The upper run of a robot's rubber track rests on small rollers. Design the fixed shaft that carries one; 240 a year.

Measure outward from the hull wall's outer face. The wall is 6 mm steel and its inside can be reached with a spanner. The roller is centred at 102 mm and turns on two ball bearings, 17 × 35 × 10 mm, at 50 to 60 and 144 to 154 mm. Only their inner rings, up to 22.7 mm across, may be touched. A loose sleeve fills the room from the outer bearing to a 3 mm side plate, whose inner face is at 212 mm. One of that plate's M8 screws goes into the shaft's end. The track runs 40 mm above the axis.

The belt lays 3.2 kg on the roller. Allow ten times that when the robot drops off a kerb, about 320 N. Mud, water, road salt.

A nut inside the hull pulls the shaft's collar against the wall. The thread is M12 and 21 mm long, which leaves 15 mm beyond the wall for a locking nut. The 27 mm collar gives the shaft a broad foot.

The collar tapers to 22 mm at its outer end, so it touches only the bearing's inner ring. It ends at 49.9 mm, 0.1 mm short of the bearing. From there a plain 17 mm journal runs to the side plate at 212 mm, and bearings and sleeve slide on from outside. For that the journal must measure 16.983 to 16.994 mm (g6) with its zinc on; turned to the bearings' own 17.00 mm and then plated, it would be about 0.02 mm too thick. So it is drawn at a finished 16.988 mm, and turned to 16.972 mm to leave room for 0.008 mm of zinc all round. Its end is tapped M8, 16 mm deep.

If the side plate carried nothing, 320 N would act 52 mm beyond the step: 16.7 N m, or 35 MPa in 17 mm. There C45 has plenty in hand. At the wall the same load makes 32.6 N m, and the thread's 9.85 mm core alone would feel that as about 350 MPa, where plain C45 yields. So the collar's foot must carry it: 8 kN of clamping keeps the foot shut on the wall, and the nut at 45 N m, of which its lock may take 15, gives about 12 kN. C45 turns cleanly and is zinc plated against salt.

A round shaft would spin with its nut, so a 6 mm cross hole in the collar takes a bar.

The part in build123d (millimetres):

```python
"""Roller shaft."""

import math
from build123d import *

PITCH = {3: 0.5, 4: 0.7, 5: 0.8, 6: 1, 8: 1.25, 10: 1.5, 12: 1.75, 16: 2}
HULL_W = 420
TRACK_X = 312
MID = TRACK_X - HULL_W / 2  # from the wall to the middle of the track
ROLLER_W = 104
ROLLER_SHAFT = 17
SKIRT_X = 422
SPAN = SKIRT_X - HULL_W / 2  # from the wall to the side plate


def outline(points, plane=Plane.XY):
    """A face through (x, y) corners; a third number rounds that corner or, if negative, chamfers it."""
    spots, corners = [Vector(*p[:2]) for p in points], []
    for k, (spot, point) in enumerate(zip(spots, points)):
        size = point[2] if len(point) > 2 else 0
        back, on = (spots[k - 1] - spot).normalized(), (spots[(k + 1) % len(spots)] - spot).normalized()
        angle = math.radians(back.get_angle(on)) / 2
        if size > 0:
            corners.append([spot + back * size / math.tan(angle), spot + (back + on).normalized() * size * (1 / math.sin(angle) - 1), spot + on * size / math.tan(angle)])
        else:
            corners.append([spot - back * size, spot - on * size] if size else [spot])
    edges = []
    for corner, following in zip(corners, corners[1:] + corners[:1]):
        if len(corner) > 1:
            edges.append((Edge.make_three_point_arc if len(corner) == 3 else Edge.make_line)(*corner))
        if (following[0] - corner[-1]).length > 1e-6:
            edges.append(Edge.make_line(corner[-1], following[0]))
    return plane * Face(Wire(edges))


def half(points):
    """Half section of a round piece, as (diameter, z) corners."""
    return outline([(p[0] / 2, *p[1:]) for p in points], Plane.XZ)


def tapped_hole(d, depth, pitch=None):
    """Section of a blind tapped hole below z = 0, with the tap drill's run-on and point."""
    pitch = pitch or PITCH[d]
    core, floor = d - pitch, depth + 2.5 * pitch
    return [(d, 0), (d, -depth), (core, -depth), (core, -floor), (0, -floor - 0.3 * core)]


def tap(d, depth, pitch=None):
    add(Solid.revolve(half([(0, 0), *tapped_hole(d, depth, pitch)]), 360, Axis.Z), mode=Mode.SUBTRACT)


def tommy_hole(d, z):
    """A bar through it holds a round pin while its nut is tightened."""
    with along([(0, z)]):
        Hole(d / 2)


def at(point, way, x_dir=None):
    """A place whose z axis points along way."""
    return Location(Plane(point, x_dir=x_dir, z_dir=way))


def along(spots, y=0):
    """Places for holes that run along y, at (x, z)."""
    return Locations(*[at((x, y, z), (0, 1, 0)) for x, z in spots])


collar, journal = MID - ROLLER_W / 2 - 0.1, ROLLER_SHAFT - 0.012  # g6, measured with the zinc on
with BuildPart() as shaft:
    revolve(half([(0, -21), (12, -21, -1.3), (12, 0), (27, 0), (27, collar - 6), (22, collar - 2), (22, collar), (journal, collar), (journal, SPAN, -0.8), (0, SPAN)]), Axis.Z)
    with Locations((0, 0, SPAN)):
        tap(8, 16)
    tommy_hole(6, collar / 2)

result = shaft.part
```
